- Lifts a 233 g quadcopter together with three others. This one turns anticlockwise seen from above.
- Datum: the motor's seat, 8 mm across, axis upward.
- Motor: a 1.5 mm shaft stands 4 mm out of the seat. Two M2 threads, 2.5 mm each side of the axis, are 3 mm deep; the screws are M2 × 8.
- Neighbouring propeller axes are 79.2 mm away. The cage begins 37 mm from the axis over the first 4 mm of height.
- Thrust 0.57 N in hover at about 22,000 rpm and some 1.8 N at most; top speed 40,000 rpm.
- Used indoors, replaced often: 10,000 a year, plus spares.

With the cage 37 mm away I stop the blades at 35 mm, which also leaves 9 mm to a neighbour of the same size. Three blades get more area into that circle than two.

It is a wear part with a twisted thin blade, so I injection mould it, gated on the hub, in PA6, which fills thin sections well. Blades taper from about 1.7 mm thick where they leave the hub to 0.8 mm at the tip. The trailing edge keeps 0.5 mm so that it fills. The twist flattens outward, as the speed rises.

At 40,000 rpm a blade of about 0.31 g, centred 18 mm out, pulls with 98 N. Over some 11 mm² near the root that is 9 MPa, low for nylon.

The hub is 5.5 mm high, so an M2 × 8 screw enters the motor by 2.5 of its 3 mm. A 1.55 mm bore centres on the shaft, and the two screws in 2.2 mm holes carry the torque.

The part in CadQuery (millimetres):

```python
"""Propeller CCW."""

import math
import cadquery as cq

DRAFT = 1
HUB_D, HUB_H, PROP_SCREWS, HUB_BORE, HUB_HOLE = 9.8, 5.5, 5, 1.55, 2.2
BLADES = 3
BLADE = [  # radius, leading edge, trailing edge, rise between them, greatest thickness
    (3, 3, -3, 2.2, 1.9),
    (6.5, 4.9, -4.5, 3.5, 1.6),
    (11, 6, -5.2, 4.1, 1.3),
    (16, 6.3, -5.3, 4.1, 1.1),
    (22, 6.1, -5.1, 3.8, 1),
    (27, 5.6, -4.8, 3.3, 0.9),
    (31.5, 4.5, -4.3, 2.5, 0.8),
    (34.8, 2.5, -3.5, 1.5, 0.8),
]
CUFF = 2  # the row at which the root's blend meets the blade in a crease
CAMBER, TRAIL_T = 0.03, 0.5  # of the chord; the trailing edge, the least land that fills
UP = cq.Vector(0, 0, 1)


def camber_line(row, hand, u):
    """The point of a blade's section at u, from -1 at the trailing edge to 1 at the leading edge."""
    radius, lead, trail, rise, _ = row
    chord = lead - trail
    return cq.Vector(radius, hand * (trail + chord * (u + 1) / 2), HUB_H / 2 + rise * u / 2 + CAMBER * chord * (1 - u * u))


def blade_section(row, hand):
    """An aerofoil: a round nose, thickest at a third of the chord, running out to a thin trailing edge."""
    turns = [math.pi * k / 10 for k in range(11)]
    swell = [math.sin(t / 2) * (1 + math.cos(t)) for t in turns]
    halves = [(row[4] - TRAIL_T / 3) / 2 * h / max(swell) + TRAIL_T * (1 - math.cos(t)) / 4 for t, h in zip(turns, swell)]
    back, face = ([camber_line(row, hand, math.cos(t)) + UP * (side * h) for t, h in zip(turns, halves)] for side in (1, -1))
    return cq.Wire.assembleEdges([
        cq.Edge.makeSpline(back, parameters=turns),
        cq.Edge.makeLine(back[-1], face[-1]),
        cq.Edge.makeSpline(face, parameters=turns),
    ])


hand = 1

root, tip = (
    cq.Solid.makeLoft([blade_section(row, hand) for row in rows])
    for rows in (BLADE[:CUFF + 1], BLADE[CUFF:])
)
blade = cq.Workplane(obj=root).union(cq.Workplane(obj=tip))

prop = (
    cq.Workplane("XY")
    .circle(HUB_D / 2)
    .extrude(HUB_H, taper=DRAFT)
    .faces(">Z")
    .edges()
    .fillet(0.3)
)
for i in range(BLADES):
    prop = prop.union(blade.rotate((0, 0, 0), (0, 0, 1), 360 / BLADES * i))

holes = (
    cq.Workplane("XY")
    .circle(HUB_BORE / 2)
    .pushPoints([(0, -PROP_SCREWS / 2), (0, PROP_SCREWS / 2)])
    .circle(HUB_HOLE / 2)
    .extrude(HUB_H, both=True)
)

result = prop.cut(holes)
```
